Behind a robot's turning column, a swinging lever ends the column's travel. It needs a removable cover that also keeps it on its pin. Measure from the column's axis, and upward from the lever housing's top face.

- The top face has four M8 threads, 36 mm apart front to back and 220 mm across, centred 348 mm behind the axis.
- The lever's 20 mm pin stands 364 mm behind the axis and rises 7 mm above the face. The lever ends 1 mm below it. Its round end reaches 119 mm from the pin's axis, and it swings 40° to either side of straight forward.
- A dog on the column reaches out to 304 mm and passes 12 mm below the face. Fingers and dropped screws must be kept from where it meets the lever.
- The column's turning rim has a radius of 239 mm. A connector box begins 385 mm behind the axis.
- A fitter may step on it: 1 kN.
- Sixty a year.

A flat plate does all of this except keep fingers out: it covers the housing and, 1 mm over the lever, keeps it from climbing its pin. It is laser-cut from 9.53 mm S235, tumbled and painted, with no bends.

The plate is 140 × 248 mm with 6 mm corners. It runs from 384 mm behind the axis, just clear of the connector box, to 244 mm, which leaves 5 mm to the turning rim. The lever needs it that long. The dog pushes the lever across from one side to the other, and half-way the lever's end reaches 364 − 119 = 245 mm, 1 mm short of the plate's edge. A plate 10 mm shorter would leave 9 mm of the lever bare, under a gap of 15 mm that a finger or an M8 screw fits through.

A hand can still reach in under its front and sides, where the dog has to pass, and no lid can shut that way. So the robot may turn under power only behind a fence whose gate stops it. That fence, outside the reach of the arm and its load, is asked of the cell's designer.

A foot in the middle of the 220 mm between screws bends it most beside the pin's hole: 1,000 × 220 / 4 over (140 − 20.5) × 9.53² / 6 gives 30 MPa. The pin's hole is 20.5 mm, so the pin's end stands in the plate without being held by it. Four 9 mm holes take the screws.

The part in FreeCAD (millimetres):

```python
"""Stop lid."""

import FreeCAD as App
import Part
from FreeCAD import Vector


def corners(width, height, centre=(0, 0)):
    return tuple((centre[0] + i * width / 2, centre[1] + j * height / 2) for i, j in ((1, 1), (-1, 1), (-1, -1), (1, -1)))


CLEARANCE = {3: 3.4, 4: 4.5, 5: 5.5, 6: 6.6, 8: 9, 10: 11, 12: 13.5, 16: 17.5, 20: 22, 24: 25}
LEVER_PIVOT = (-364, 0)
TOWER = (64, 248)
TOWER_MIDDLE = (-348, 0)
TOWER_LID, TOWER_BOLTS = (140, 9.53), corners(36, 220, TOWER_MIDDLE)  # the lid reaches 1 past the lever's end, and stays 5 off the turning rim
LEVER_PIN = (20, 70)


def holes(points, d, depth):
    return [Part.makeCylinder(d / 2, depth + 2, Vector(x, y, -1)) for x, y in points]


length, thickness = TOWER_LID
lid = Part.makeBox(length, TOWER[1], thickness, Vector(TOWER_MIDDLE[0] - TOWER[0] / 2 - 4, -TOWER[1] / 2, 0))
lid = lid.makeFillet(6, [e for e in lid.Edges if e.BoundBox.ZLength > thickness / 2])
lid = lid.cut(holes(TOWER_BOLTS, CLEARANCE[8], thickness) + holes([LEVER_PIVOT], LEVER_PIN[0] + 0.5, thickness))

result = lid
Part.show(result)
```
